Design the fixed top of a welded oil tank. It carries the fittings listed below. Coordinates are from the robot's slew axis; the tank's rim is 3 mm sheet, x = 240 to 615, y = ±176.

- Return filter at (400, 90): body 80 mm, and two M8x20 screws, 55 mm either side along x, through its 10 mm flange.
- Filler at (400, -100) and level sensor at (520, 0): both M24 x 1.5.
- Cleaning hatch at (530, -98): its gasket bears from 110 to 150 mm diameter, with six M6x16 screws on a 130 mm circle through 7.6 mm of hatch and gasket.

No nuts can be reached inside. The oil is vented, but breaking work shakes everything. Quantity 40 a year.

With no access for nuts, every fitting screws into the lid, so thread length sets its thickness. At 8 mm, the M24 x 1.5 fittings get five turns, the M8 screws one diameter and the M6 screws more than one. The 3 mm sheet of the tank walls would hold two turns of M24.

The plate is S235, like a tank of mild sheet needs, cut flat to 375 × 352 mm so its edges finish flush with the walls for the weld.

The laser cuts an 81 mm hole for the filter's body and a 110 mm hatch opening that matches the gasket. The threads are then drilled and tapped in a jig.

The hatch's 150 mm seat ends 3 mm inside the lid's edge, so the gasket bears on steel all round.

CAD program (CadQuery, mm):

```python
"""Tank lid."""

import math
import cadquery as cq

TANK_X = (240, 615)
TANK_Y = 176
FILTER_AT = (400, 90)
FILLER_AT = (400, -100)
GAUGE_AT = (520, 0)
HATCH_AT = (530, -98)
HATCH_PCD = 130
HATCH_OPENING = 110


def polar(radius, angle, about=(0, 0)):
    return about[0] + radius * math.cos(math.radians(angle)), about[1] + radius * math.sin(math.radians(angle))


def circle_of(count, diameter, start=0, about=(0, 0)):
    return [polar(diameter / 2, start + 360 * k / count, about) for k in range(count)]


FILTER_SCREWS, HATCH_SCREWS, LID_T = circle_of(2, 110, 0, FILTER_AT), circle_of(6, HATCH_PCD, 0, HATCH_AT), 8

result = (
    cq.Workplane("XY")
    .moveTo(sum(TANK_X) / 2, 0)
    .rect(TANK_X[1] - TANK_X[0], 2 * TANK_Y)
    .extrude(LID_T)
    .faces(">Z")
    .workplane(origin=(0, 0, 0))
    .pushPoints([FILTER_AT])
    .hole(81)
    .pushPoints(FILTER_SCREWS)
    .hole(8)
    .pushPoints([FILLER_AT, GAUGE_AT])
    .hole(24)
    .pushPoints([HATCH_AT])
    .hole(HATCH_OPENING)
    .pushPoints(HATCH_SCREWS)
    .hole(6)
)
```
